A hinged steel shield over rotating knives is held shut by a guard lock, and this piece carries the lock's tongue on the shield. Take the hinge axis as datum, with distances rearward and up. The shield's flat back face, of 2 mm sheet, stands at 260 mm and runs from 184 mm below the axis to 10 mm above it. The tongue has a foot of 12 × 30 mm, centred at 343 mm with its upper side 3.5 mm above the axis, and points down. The fixed lock body lies right under it, from 325 to 361 mm and from 13.5 to 123.5 mm below the axis, in the same plane. The piece swings up with the shield through 112°. Someone pulling on the locked shield may load the tongue with 1,300 N upward.

The load lies in one upright plane, so a flat plate set edgewise on the shield is enough. It is 6 mm S235, laser-cut and welded on, and powder-coated with the shield.

The foot on the shield is 165 mm tall, which spreads the pull over a long seam in thin sheet. From there the plate narrows to an arm 25 mm high that reaches over the lock. Its lower edge slopes away, so the plate stands about 16 mm clear of the top corner of the lock body while the shield is shut. The swing is tighter: the plate's lower rear corner is 318 mm from the axis and the lock's top corner 325 mm, so they pass with about 7 mm to spare.

The arm's flat underside takes the tongue's foot, which is welded on so that nobody can unscrew it to cheat the lock. The arm is weakest where it leaves the slope, 30 mm from the tongue: 1,300 N × 30 mm gives 39 Nm, or 62 MPa in a 6 × 25 mm section.

The part in build123d (millimetres):

```python
"""Tongue bracket, drawn with x rearward and y up; the shield's hinge axis is at x = 797, y = 1091.5."""

import math
from build123d import *

def polar(r, angle, about=(0, 0)):
    return (about[0] + r * math.cos(math.radians(angle)), about[1] + r * math.sin(math.radians(angle)))


def shifted(about, offset, turn=0):
    return polar(offset[1], turn + 90, polar(offset[0], turn, about))


sheet = 2
casing_rear = 1052
apron_rear = casing_rear + sheet
shield_back = apron_rear + 1
shield_lock_at = (1140, 1078)
tongue_standoff = 17
lug_t = 6


def outline(*corners):
    """A polygon of corners (u, v) or (u, v, radius)."""
    with BuildSketch() as sketch:
        Polygon(*[c[:2] for c in corners], align=None)
        for u, v, r in [c for c in corners if len(c) == 3]:
            fillet(sketch.vertices().sort_by_distance((u, v, 0))[0], r)
    return sketch.sketch


back, (y, z) = shield_back + sheet, shifted(shield_lock_at, (0, tongue_standoff))
with BuildPart() as part:
    extrude(outline((back, 930), (back + 15, 930, 5), (y - 30, z, 5), (y + 15, z), (y + 15, z + 25, 8), (back + 30, z + 25, 15), (back, z)), lug_t)

result = part.part
```
